This part joins a drone's landing leg to the body and steadies a guard hoop.

Datum: the underside of the body's plate, midway between two M5 bolts at y = ±10; x outward, z up.
- The bolts reach 13 mm below the plate. The plate ends at x = 48. The shell's slot round the part is 42 mm wide.
- Leg: 20 mm tube, rising inward at 40 degrees. It enters at x = 24.6, z = -72.7 and ends 45 mm further in; an M4 cross bolt sits 22 mm from its end.
- Hoop: 16 mm tube, running across, at x = 32, z = -25. It leaves downward, swinging about x = 187, z = 36.
- A tank passes below: over the leg's first 8 mm, stay within 16 mm of its axis underneath.
- Load: 275 N upward at the foot, x = 367.
- Wet, outdoors.
- 400 a year.

A foot 367 mm out makes a long lever. Tipping about the plate's edge, 275 N x 319 / 48 pulls the bolts with 1.8 kN, 0.9 kN each, which M5 threads bear easily in 13 mm of aluminium. So the top flange runs right out to x = 48; a shorter one would raise that pull.

The leg sits 45 mm deep in a 20.1 mm bore, which turns its 94 N·m into a pair of forces of about 3 kN. The boss round it is 26 mm wide. Its square corners would stand 18 mm from the axis and foul the tank, so the underside is round, 13 mm in radius, for the first 8 mm.

The hoop's notch is 17.6 mm wide and open below. The hoop leaves about 21 degrees outward of straight down, so the outer side flares by 24 degrees.

I mill it from 6061-T6: the profile from both sides, then a pocket from the top, and the tilted bore last. The flange and joint are to be drop-tested.

CAD program (build123d, mm):

```python
"""Leg socket. Takes a leg, and in its notch the hoop's inner arc. The origin is between the tie bolts, under the bottom plate."""

import math
from build123d import *

ROTOR_R = 600
CLEAR = {3: 3.4, 4: 4.5, 5: 5.5, 6: 6.6}  # ISO 273 medium
PITCH = {3: 0.5, 4: 0.7, 5: 0.8, 6: 1.0}
TAP_DRILL = {3: 2.5, 4: 3.3, 5: 4.2, 6: 5.0}
LEAD_IN = 0.5
DEEP_CORNER = 6.5
PLATE_T = 2
FLOOR_Z = 362
ROOT_OUT = 204
TIE_R = 156
TIE_S = 10
HOOP_R = 412
HOOP_Z = 335
FOOT_R = 523
LEG_ANGLE = 40
LEG_TOP = 492
LEG_MOUTH = 447
LEG_BOLT = 470
LEG_BORE, SOCKET_W, SOCKET_BOSS, SOCKET_IN, SOCKET_LOW, NOTCH_W, NOTCH_FLARE = 20.1, 34, 26, 146, 326, 17.6, 24
UP, DOWN = (Align.CENTER, Align.CENTER, Align.MIN), (Align.CENTER, Align.CENTER, Align.MAX)
CUT = Mode.SUBTRACT


def sin(degrees):
    return math.sin(math.radians(degrees))


def cos(degrees):
    return math.cos(math.radians(degrees))


def tan(degrees):
    return math.tan(math.radians(degrees))


def outline(corners):
    """A face through corners (x, y) or (x, y, radius)."""
    points, stops = [Vector(c[0], c[1]) for c in corners], []
    for k, corner in enumerate(corners):
        here = points[k]
        back, ahead = (points[k - 1] - here).normalized(), (points[(k + 1) % len(points)] - here).normalized()
        if len(corner) > 2 and corner[2]:
            half = back.get_angle(ahead) / 2
            leg, bulge = corner[2] / tan(half), corner[2] / sin(half) - corner[2]
            stops.append((here + back * leg, here + (back + ahead).normalized() * bulge, here + ahead * leg))
        else:
            stops.append((here,))
    edges = []
    for stop, after in zip(stops, stops[1:] + stops[:1]):
        if len(stop) == 3:
            edges.append(Edge.make_three_point_arc(*stop))
        if (after[0] - stop[-1]).length > 1e-6:
            edges.append(Edge.make_line(stop[-1], after[0]))
    face = Face(Wire(edges))
    return face if face.normal_at().Z > 0 else -face


def turned_part(profile):
    """The solid that the (radius, z) profile sweeps about Z."""
    with BuildPart() as body:
        with BuildSketch(Plane.XZ):
            add(outline(profile))
        revolve(axis=Axis.Z)
    return body.part


def tapped(size, depth):
    """A blind tapped hole from z = 0 down, with the drill's run-out."""
    core, end = TAP_DRILL[size] / 2, depth + 2 * PITCH[size]
    return turned_part([(0, 0), (size / 2, 0), (size / 2, -depth), (core, -depth), (core, -end), (0, -end - core * tan(31))])


def lead_in(bore):
    """What a chamfer takes from the mouth of a bore at z = 0 that runs down."""
    return turned_part([(0, 0), (bore / 2 + LEAD_IN, 0), (bore / 2, -LEAD_IN), (0, -LEAD_IN)])


def facing(origin, way, x=None):
    """The place at origin whose Z points along way."""
    return Plane(origin=origin, z_dir=way, x_dir=x).location if x is not None else Plane(origin=origin, z_dir=way).location


def on_leg(length, off=0):
    """Radius and height of a point so far up a leg, and so far off its axis toward the sky."""
    return FOOT_R - length * cos(LEG_ANGLE) + off * sin(LEG_ANGLE), length * sin(LEG_ANGLE) + off * cos(LEG_ANGLE)


def leg_place(length):
    r, z = on_leg(length)
    return facing((r, 0, z), (-cos(LEG_ANGLE), 0, sin(LEG_ANGLE)), (sin(LEG_ANGLE), 0, cos(LEG_ANGLE)))


SOCKET_ORIGIN = Pos(TIE_R, 0, FLOOR_Z - PLATE_T)
SOCKET_MOUTH, SOCKET_BOLT = SOCKET_ORIGIN.inverse() * leg_place(LEG_MOUTH), SOCKET_ORIGIN.inverse() * leg_place(LEG_BOLT) * Rot(90, 0, 0)
SOCKET_STEP, SOCKET_THREAD = SOCKET_LOW - FLOOR_Z + PLATE_T, 16.5
SOCKET_POCKET = (27, 0, 32, 26, 12, 6)  # x, y, length, width, depth, corner radius
SOCKET_WINDOW = [(152, 338, 3.5), (*on_leg(495, 13.5), 3.5), (*on_leg(471, 13.5), 3.5), (173, 338, 3.5)]
SOCKET_ROUND = 8  # from the mouth: so far the boss is round underneath, where it passes the tank's shoulder


def socket_side():
    top, half, notch_r, notch = FLOOR_Z - PLATE_T, SOCKET_BOSS / 2, ROTOR_R - HOOP_R + 0.25, NOTCH_W / 2
    inner = notch_r - notch
    neck_z = on_leg(LEG_MOUTH, half)[1] + (on_leg(LEG_MOUTH, half)[0] - inner) * tan(LEG_ANGLE)
    finger = notch_r + notch / cos(NOTCH_FLARE) + (HOOP_Z - SOCKET_LOW) * tan(NOTCH_FLARE)
    crown = finger - (HOOP_Z + notch - SOCKET_LOW) * tan(NOTCH_FLARE)
    side = [(SOCKET_IN, top), (*on_leg(LEG_TOP + 11, half), DEEP_CORNER), (*on_leg(LEG_TOP + 11, -half), 6), on_leg(LEG_MOUTH, -half), on_leg(LEG_MOUTH, half), (inner, neck_z, DEEP_CORNER),
            (inner, HOOP_Z + notch, notch), (crown, HOOP_Z + notch, notch), (finger, SOCKET_LOW), (ROOT_OUT, SOCKET_LOW), (ROOT_OUT, top)]
    with BuildSketch(Plane.XZ) as view:
        for corners, mode in ((side, Mode.ADD), (SOCKET_WINDOW, CUT)):
            add(outline([(c[0] - TIE_R, c[1] - top, *c[2:]) for c in corners]), mode=mode)
    return view.sketch


with BuildPart() as socket:
    extrude(socket_side(), amount=SOCKET_W / 2, both=True)
    with Locations(*[(0, s * (SOCKET_BOSS + SOCKET_W) / 2, SOCKET_STEP) for s in (-1, 1)]):
        Box(120, SOCKET_W, 80, align=DOWN, mode=CUT)
    with BuildSketch(Plane(SOCKET_MOUTH)):
        Rectangle(SOCKET_BOSS, SOCKET_W, align=(Align.MAX, Align.CENTER))
        Circle(SOCKET_BOSS / 2, mode=CUT)
    extrude(amount=SOCKET_ROUND, mode=CUT)
    with Locations(SOCKET_MOUTH):
        Cylinder(LEG_BORE / 2, LEG_TOP - LEG_MOUTH, align=UP, mode=CUT)
    with Locations(SOCKET_MOUTH * Rot(180, 0, 0)):
        add(lead_in(LEG_BORE), mode=CUT)
    with Locations(SOCKET_BOLT):
        Hole(CLEAR[4] / 2)
    with Locations((0, -TIE_S), (0, TIE_S)):
        add(tapped(5, SOCKET_THREAD), mode=CUT)
    with BuildSketch():
        with Locations(SOCKET_POCKET[:2]):
            RectangleRounded(*SOCKET_POCKET[2:4], SOCKET_POCKET[5])
    extrude(amount=-SOCKET_POCKET[4], mode=CUT)

result = socket.part
```
